In the two largest joints of a bench robot, 800 a year, this part passes 60 N m at peak from the gearbox to the next link, keeps the grease in and ends the joint's travel. The joint turns at up to 200 degrees a second, with 3 kg held up to 730 mm from its axis. Heights count from the back of the 2.5 mm wall that carries the drive: at -2.5 lies the 30 mm bore inner ring of a roller bearing, which must be clamped onto a carrier with an 8.06 mm pilot bore, six M4 threads and two 4 mm dowels on an 11 mm radius; the next link seats at +3 with the same pattern and an 8.02 mm pilot hole. A fixed ring of 35.9 mm bore surrounds it from -2.2 to 0 with a 34 x 1 O-ring between, a 4 mm sensor tube hangs on the axis, and the wall's arc-shaped window, 18.2 to 26.6 mm in radius, is cut for a stop 10.5 mm wide, which stands square to the line through the two dowels.

Three jobs share one disc 35.6 mm across and 5.5 thick, turned from 7075 bar; its stop is milled and its holes drilled afterward.

- Torque: the M4 screws and the dowels pass straight through it and join link and carrier. An 8 mm spigot on each side centres carrier and link, and the rim of the back face presses on the bearing's inner ring.
- Seal: the groove's floor is 34.2 mm across. That leaves 0.85 mm for the 1 mm cord, a squeeze of 15%.
- Stop: a lug reaches out to 26.3 mm and is 2.7 mm thick. At 60 N m it meets the window's end at about 22 mm radius with 2.7 kN. That bends its root with 2,700 N x 5.5 mm / 50 mm³ = 297 MPa, and 7075 yields at about 500. That holds for a steady push, not for a hit at full speed: 3 kg at 730 mm and 200 degrees a second alone bring 9.7 J, and the arm would have to give about 11 degrees to keep the lug under the 100 N m at which it yields. Such a hit bends the lug or breaks it off, so the controller must halt the joint short of the stop, and a flange that has taken one must be replaced. Small round reliefs at its root keep the flanks flat down to the hub.

The centre hole is 3.98 mm, so the sensor tube presses in.

The model, in CadQuery:

```python
"""Large output flange."""

import math
import cadquery as cq

PRESS = 0.02  # ground pins and bushes in reamed holes
SLIP = 0.02
LEAD = 0.3  # lead-in chamfer
SEAM = 0.5  # between links that turn on each other
CLEAR = {1.6: 1.8, 2: 2.2, 2.5: 2.9, 3: 3.4, 4: 4.5}
WALL = 2.5  # of the flange that a drive is screwed to
HUB = WALL + SEAM  # output face
CLAMP = 2.5
TUBE_D = 4
SPIGOT, SPIGOT_FOOT = 8, -6.5  # both pilots of the output flange
LUG_FOOT = 0.3
LUG_CORNER = 1.4
STOP_ANGLE = -90

seal = 34  # O-ring's bore, 1 mm cord
output_r = 11
outputs = 8  # two of them are dowels
output_m = 4
lug_r, lug_w = 26.3, 10.5  # the output flange's stop lug: radius, width


def ring_of(radius, count, start=0):
    angles = [math.radians(start + 360 * k / count) for k in range(count)]
    return [(radius * math.cos(a), radius * math.sin(a)) for a in angles]


dowel_spots = ring_of(output_r, 2)
screw_spots = [at for k, at in enumerate(ring_of(output_r, outputs)) if k % (outputs // 2)]

hub, root, bore = (seal + 1.6) / 2, seal / 2 + 0.1, (TUBE_D - PRESS) / 2
flange = (
    cq.Workplane("XZ")
    .polyline([
        (bore, HUB + 1.5),
        (SPIGOT / 2 - LEAD, HUB + 1.5), (SPIGOT / 2, HUB + 1.5 - LEAD),
        (SPIGOT / 2, HUB), (hub, HUB),
        (hub, -0.4), (root, -0.4), (root, -1.7), (hub, -1.7),
        (hub, -CLAMP + LEAD), (hub - LEAD, -CLAMP),
        (SPIGOT / 2, -CLAMP),
        (SPIGOT / 2, SPIGOT_FOOT + LEAD), (SPIGOT / 2 - LEAD, SPIGOT_FOOT),
        (bore, SPIGOT_FOOT),
    ])
    .close()
    .revolve(360, (0, 0, 0), (0, 1, 0))
)

tip, relief = math.sqrt(lug_r ** 2 - (lug_w / 2) ** 2), lug_w / 2 + LUG_CORNER
lug = (
    cq.Workplane("XY", origin=(0, 0, LUG_FOOT))
    .moveTo(hub - 2, -lug_w / 2)
    .lineTo(tip, -lug_w / 2)
    .threePointArc((lug_r, 0), (tip, lug_w / 2))
    .lineTo(hub - 2, lug_w / 2)
    .close()
    .extrude(HUB - LUG_FOOT)
    .edges("|Z").edges(">X").fillet(LUG_CORNER)
    .rotate((0, 0, 0), (0, 0, 1), STOP_ANGLE)
)
# reliefs, so that the lug's flanks are flat down to the hub
reliefs = (
    cq.Workplane("XY", origin=(0, 0, LUG_FOOT))
    .pushPoints([(math.sqrt(hub ** 2 - relief ** 2), side * relief) for side in (1, -1)])
    .circle(LUG_CORNER)
    .extrude(HUB - LUG_FOOT)
    .rotate((0, 0, 0), (0, 0, 1), STOP_ANGLE)
)
flange = flange.union(lug).cut(reliefs)

screw_holes = (
    cq.Workplane("XY", origin=(0, 0, HUB))
    .pushPoints(screw_spots)
    .circle(CLEAR[output_m] / 2)
    .extrude(-(HUB + CLAMP))
)
dowel_holes = (
    cq.Workplane("XY", origin=(0, 0, HUB))
    .pushPoints(dowel_spots)
    .circle((output_m + SLIP) / 2)
    .extrude(-(HUB + CLAMP))
)

result = flange.cut(screw_holes).cut(dowel_holes)
```
